For 40 drones a year we need the upper surface of the left outer wing, which spans 1,102 mm from the wing root with a NACA 4416 section, a chord of 341 mm at the root and 165 mm at the outer end, and a leading edge that sweeps back by 161 mm. It is bonded to ribs, to a spar, to a web 12 mm ahead of its rear edge, to a frame under the rim of each servo opening and, along the leading edge at the chord plane, to a lower skin, with glass tape inside that seam; at the back it must stop 6 mm ahead of the hinge line of flaps and aileron, which lies 266 mm behind the leading edge at the root and 128 mm at the outer end. Three flush servo covers, 68 × 74 mm, lie 26 to 94 mm ahead of that hinge line, each from 56 mm inboard to 18 mm outboard of stations 126, 352 and 748 mm; the wing panel lifts up to 425 N and lives in sun and rain.

The surface is smooth, open on one side and free of undercuts, since it ends at the chord plane. One sheet of ASA can be vacuum-formed to it over a routed tool, and the router then trims the edges and openings. ASA stands sunlight without a protective laminate.

The sheet is 1.5 mm thick, and the trimmed skin weighs up to about 0.32 kg; forming thins it a little, most of all at the steep leading edge. Ribs, spar, rear web and servo frames carry the shape between them, so the skin needs no stiffeners of its own. But ASA grows by about 0.08 mm per metre and degree more than the wood and carbon under it: bonded at 20 °C, the skin would be 1.8 mm too long at 40 °C, and would ripple. It must therefore be bonded at 40 °C, so that it lies taut below that; in hotter sun it can still ripple.

It tapers from about 260 mm deep at the root to 122 mm at the outer end, and its rear edge runs straight along the hinge line. The three openings are 69 × 75 mm with 4.5 mm corners. They leave 0.5 mm round each cover and can be cut with a small router bit. At the leading edge the skin stops just above the chord plane, which leaves half the adhesive line.

The model, in CadQuery:

```python
"""Left upper skin. x runs aft, and the leading edge lies at x = 1091 at the root; the wing runs from the root at y = 0 toward -y, and z is up from the chord plane."""

import math
import cadquery as cq

BOND = 0.15  # epoxy line between a skin and what it lies on
FAR = 700  # reach of a through cut
ROOT_LE = 1091
ROOT_CHORD = 341
WING_THICK, WING_CAMBER = 0.16, 0.04  # NACA 4416
SKIN = 1.5
WING_SKIN_END = 1102
COVE = 6  # the skins end this far ahead of the hinge
COVER = (-94, -26, -56, 18)
COVER_GAP = 0.5
COVER_RADIUS = 4.5
BLUNT = SKIN + 0.1  # half the thickness of the trailing edge

# Lines are (x at y = 0, sweep)
LEAD = (ROOT_LE, 0.146)
TRAIL = (ROOT_LE + ROOT_CHORD, -0.014)
HINGE = (1357, 0.021)

# Station of the horn, and pitch of the line from the hinge to the servo's shaft
WING_CONTROLS = {"inner flap": (126, -2), "outer flap": (352, 0.2), "aileron": (748, 2.7)}


def spread(start, end, steps):
    return [start + (end - start) * k / steps for k in range(steps + 1)]


def edge(y):
    return LEAD[0] + LEAD[1] * y


def chord(y):
    return TRAIL[0] + TRAIL[1] * y - edge(y)


def mean_line(f):
    return WING_CAMBER * (1 - ((f - 0.4) / (0.4 if f < 0.4 else 0.6)) ** 2)


def height(x, y):
    """Height of the upper side of a NACA four-digit section over its chord line; the trailing edge is 2 x BLUNT thick."""
    f = max((x - edge(y)) / chord(y), 0)
    half = 5 * WING_THICK * (0.2969 * math.sqrt(f) - 0.126 * f - 0.3516 * f ** 2 + 0.2843 * f ** 3 - 0.1036 * f ** 4)
    return chord(y) * (mean_line(f) + half) + BLUNT * f


def line(y, s):
    x = edge(y) + chord(y) * s * s
    return complex(x, height(x, y))


def inside(y, spots, depth):
    """Points of a section that lie depth under the skin."""
    points = []
    for s in spots:
        before, after = line(y, max(s - 1e-3, spots[0])), line(y, min(s + 1e-3, spots[-1]))
        out = 1j * (after - before) / abs(after - before)
        lean = ((line(y + 0.5, s) - line(y - 0.5, s)) / out).real
        point = line(y, s) - out * depth * math.hypot(1, lean)
        points.append((point.real, point.imag))
    return points


def section(y):
    """Section of the skin: a spline along each side, and a straight line across each end."""
    spots = spread(0, 1, 18)
    outer, inner = inside(y, spots, 0), inside(y, spots, SKIN)[::-1]
    parameters = list(range(len(spots)))
    return (
        cq.Workplane("XZ", origin=(0, y, 0))
        .spline(outer, parameters=parameters)
        .lineTo(*inner[0])
        .spline(inner, parameters=parameters)
        .close()
        .val()
    )


def hinge_point(y):
    ends = []
    for end in (0, WING_SKIN_END):
        x = HINGE[0] + HINGE[1] * end
        ends.append(cq.Vector(x, end, chord(end) * mean_line((x - edge(end)) / chord(end))))
    return ends[0] + (ends[1] - ends[0]) * (y / WING_SKIN_END)


def plan(station, pitch, x0, x1, y0, y1):
    """A through cutter over a rectangle that is laid out from the hinge, x aft and y along it."""
    origin = hinge_point(station)
    along = (hinge_point(station + 1) - origin).normalized()
    aft = along.cross(cq.Vector(0, 0, 1)).normalized()
    up = aft.cross(along)
    x_dir = aft * math.cos(math.radians(pitch)) - up * math.sin(math.radians(pitch))
    corners = [origin + x_dir * x + along * y for x, y in ((x0, y0), (x1, y0), (x1, y1), (x0, y1))]
    return (
        cq.Workplane("XY", origin=(0, 0, -FAR))
        .polyline([(p.x, p.y) for p in corners])
        .close()
        .extrude(2 * FAR)
    )


skin = cq.Workplane(obj=cq.Solid.makeLoft([section(0), section(WING_SKIN_END)], True))

# What the skins leave free for the control surfaces
skin = skin.cut(plan(0, 0, -COVE, 200, -20, WING_SKIN_END + 20))

# Openings for the servo covers
x0, x1, y0, y1 = COVER
for horn_at, pitch in WING_CONTROLS.values():
    opening = plan(horn_at, pitch, x0 - COVER_GAP, x1 + COVER_GAP, y0 - COVER_GAP, y1 + COVER_GAP)
    skin = skin.cut(opening.edges("|Z").fillet(COVER_RADIUS))

# The skin ends half a bond line above the chord plane
below = (
    cq.Workplane("XY", origin=(ROOT_LE - 10, -10, BOND / 2))
    .rect(ROOT_CHORD + 50, WING_SKIN_END + 20, centered=False)
    .extrude(-20)
)
skin = skin.cut(below)

result = skin.mirror("XZ")
```
